Helpers hold an indoor blimp by 2 mm cords, and each cord needs a place to be tied to the hull without tearing its film. The only strong edge is the sealed fin that hangs 12 mm down from the belly's seal line, two layers of 0.03 mm film; tabs are stuck to it in facing pairs, with the cord tied through both. A pair must take 10 N in the fin's plane, weigh next to nothing, and twelve tabs are needed a year.

The cord's pull is concentrated and the fin is weak, so the tab spreads one into the other. It is polyester sheet of 0.25 mm, thick enough to hold a knot and still well under a gram.

Its upper part is 70 mm wide and covers the fin from 1.5 mm below the seal line to the fin's edge at 12 mm. The small gap keeps it off the bend where the hull begins. That gives about 730 mm² of adhesive on each side, so 10 N is about 7 kPa over a pair. In the fin itself it is 10 / (70 × 0.06) = 2.4 MPa.

Below the fin the tab tapers to a blunt end about 15 mm wide at a depth of 34 mm, which leads the pull toward the eye. The eye is 5 mm across, 24 mm down, and so clear of the film. Under it 7.5 mm of sheet remains. All corners are rounded to 3 mm, so that none starts to peel or cuts the film.

The outline and eye are laser-cut in one pass.

The model, in CadQuery:

```python
"""Tether tab. Stuck to the belly seam's fin, one on each side of it; the cord is tied through both, and pulls in the seam's plane."""

import cadquery as cq

SEAM = 12  # width of the sealed fins
TAB_L, TAB_H, TAB_T, TAB_EYE, TAB_EYE_AT, TAB_GAP = 70, 34, 0.25, 5, 24, 1.5

tab = (
    cq.Workplane("XY")
    .polyline([
        (-TAB_L / 2, -TAB_GAP),
        (-TAB_L / 2, -SEAM),
        (-TAB_L / 8, -TAB_H),
        (TAB_L / 8, -TAB_H),
        (TAB_L / 2, -SEAM),
        (TAB_L / 2, -TAB_GAP),
    ])
    .close()
    .extrude(TAB_T)
    .edges("|Z")
    .fillet(3)
    .faces(">Z")
    .workplane(origin=(0, -TAB_EYE_AT, 0))
    .hole(TAB_EYE)
)

result = tab
```
